Design the upper half of the cover that hides the welds in the middle of a stool's base; 3,000 a year. Heights are from the seam between the halves, which is also the plane of the legs' axes. Five flat-oval legs, 40 mm wide and 20 high, pass out at 72 degrees; inside stands a hub 57 mm across and 12 mm high, and a 50 mm lift tube rises through the top. The lower half is 95 mm across at the seam. Between the legs it has upright lips with an outer radius of 44.3 mm, ending 4.2 mm up, with barbs of radius 45.1 mm between 2.05 and 2.6 mm. The cover sees only knocks from shoes and wet cleaning, and should go on without tools.

Nothing loads this cover, so what matters is a clean moulding that snaps on. Polypropylene suits the snap and wet cleaning.

It is a dome with a 2.2 mm wall, which thins to 1.8 mm near the rim, 4 mm above the seam. It is 95 mm across at the seam to meet the lower half, and 30.5 mm high. The top opening has a radius of 25.5 mm, which clears the lift tube by 0.5 mm.

Inside the rim runs a bead of radius 44.45 mm with a groove above it. The barbs pass the bead with 0.65 mm of interference, about 1.4 % of their radius, and spring out into the groove. The bead's upper side is a ramp, so it strips off the mould core without a slide.

Five notches clear the legs by 0.6 mm at each side and 0.4 mm above. They widen toward the seam by 3 degrees a side, as draft.

CAD program (FreeCAD, mm):

```python
"""Upper shell."""

import math

import FreeCAD as App
import Part
from FreeCAD import Vector

LEG_ANGLES = [-89 + 72 * k for k in range(5)]
LEG_W, LEG_H = 40, 20
HUB_D = 57
SHELL_R, SHELL_WALL = 47.5, 2.2
SHELL_UPPER = [(41, 18.5), (25.5, 30.5)]
LIP_R, BARB = 44.3, 0.8


def tan(degrees):
    return math.tan(math.radians(degrees))


def shell_wall(points, seam):
    """The section of a hub shell: the outer arc, the inner arc, and the corners `seam` from inside to outside."""
    (mid_r, mid_z), (end_r, end_z) = points
    way = math.copysign(SHELL_WALL, end_z)
    rim = Vector(SHELL_R, 0, 0)
    outer_end = Vector(end_r, 0, end_z)
    inner_end = Vector(end_r, 0, end_z - 1.1 * way)
    inner_mid = Vector(mid_r - 0.8 * SHELL_WALL, 0, mid_z - 0.6 * way)
    corners = [Vector(r, 0, z) for r, z in seam]
    edges = [
        Part.Arc(rim, Vector(mid_r, 0, mid_z), outer_end).toShape(),
        Part.LineSegment(outer_end, inner_end).toShape(),
        Part.Arc(inner_end, inner_mid, corners[0]).toShape(),
    ]
    edges += Part.makePolygon(corners + [rim]).Edges
    return Part.Face(Part.Wire(edges))


def leg_notches():
    """Five openings for the legs, which flare toward the seam."""
    half, high = LEG_W / 2 + 0.6, LEG_H / 2 + 0.4
    points = [
        Vector(HUB_D / 2 + 4, side * (half - up * tan(3)), up)
        for side, up in ((1, high), (-1, high), (-1, -6), (1, -6))
    ]
    one = Part.Face(Part.makePolygon(points + points[:1])).extrude(Vector(20, 0, 0))
    top_edges = [e for e in one.Edges if e.BoundBox.XLength > 10 and e.BoundBox.ZMin > 0]
    one = one.makeFillet(LEG_H / 2, top_edges)
    count = len(LEG_ANGLES)
    return [one.rotated(Vector(0, 0, 0), Vector(0, 0, 1), 360 / count * k) for k in range(count)]


# a bead inside the rim takes the barbs; its ramp lets it strip off the core
shell = shell_wall(
    SHELL_UPPER,
    [(LIP_R + BARB + 0.1, 4), (LIP_R + BARB + 0.1, 2.1), (LIP_R + 0.15, 1.3), (LIP_R + 0.15, 0.5), (LIP_R + 0.6, 0)],
).revolve(Vector(0, 0, 0), Vector(0, 0, 1), 360)

result = shell.cut(leg_notches()).removeSplitter()
Part.show(result)
```
